A U-ring of 12 × 17 mm seals the rod of an oil cylinder at 7 MPa, and this ring backs it, passing its load to a snap ring. Measured inward from the end of the gland's 18 mm mouth, a 30° cone narrows the housing to 17 mm at 0.87 mm, the seal's back lies at 2.5 mm, the housing's floor at 7 mm, which leaves the 4 mm long seal 0.5 mm of play, and the snap ring's inner face, 15 mm in bore, lies at −0.8 mm; the hard-chromed 12 mm rod slides through at up to 300 mm/s. The seal must not be squeezed when the ring is pushed in, and 600 are wanted each year.

The oil puts 7 × 114 = 800 N on the seal, and the ring carries it straight through to the snap ring over its 3.3 mm length. It is turned from brass C360, which would not score the chromed rod if they touched.

The seal can creep into any gap behind it, so the bore is 12.2 mm, 0.1 mm clear of the rod all round, and the pilot is 16.95 mm in the 17 mm housing. Pilot, bore and the face that backs the seal are turned in one chucking, which keeps them true to each other.

The flange is 17.9 mm across and gives the snap ring a broad face. The cone between flange and pilot meets the housing's cone after about 0.09 mm, which stops the ring before it can crush the seal.

The model, in FreeCAD:

```python
"""Seal retainer. Backs the rod seal and bears on the snap ring; its cone stops on the gland's lead-in. x runs inward from the end of the gland's 18 mm mouth."""

import math
import FreeCAD as App
import Part
from FreeCAD import Vector

EDGE = 0.3
LEAD_IN, LEAD_ANGLE = 0.5, 30  # the cone that eases the rod seal into its housing
LEAD_L = LEAD_IN / math.tan(math.radians(LEAD_ANGLE))
THROAT_D = 12.2
PACKING_D = 17
PACKING_X = 2.5
MOUTH_D, RETAINER_PLAY = 18, 0.05  # the rod seal passes the mouth and its groove untouched, and meets its lead-in at x = 0
SNAP_X = -2
SNAP_T = 1.2
RETAINER_X = SNAP_X + SNAP_T


def half_section(*steps):
    """The half section of a round piece about X, from (x, diameter) corners."""
    points = [Vector(x, d / 2, 0) for x, d in steps]
    return Part.Face(Part.makePolygon(points + [points[0]]))


flange, pilot = MOUTH_D - 2 * RETAINER_PLAY, PACKING_D - RETAINER_PLAY
outline = half_section((RETAINER_X, THROAT_D + 2 * EDGE), (RETAINER_X, flange), (0, flange), (LEAD_L - RETAINER_PLAY, pilot), (PACKING_X, pilot),
                       (PACKING_X, THROAT_D), (RETAINER_X + EDGE, THROAT_D))
retainer = outline.revolve(Vector(0, 0, 0), Vector(1, 0, 0), 360)

result = retainer
Part.show(result)
```
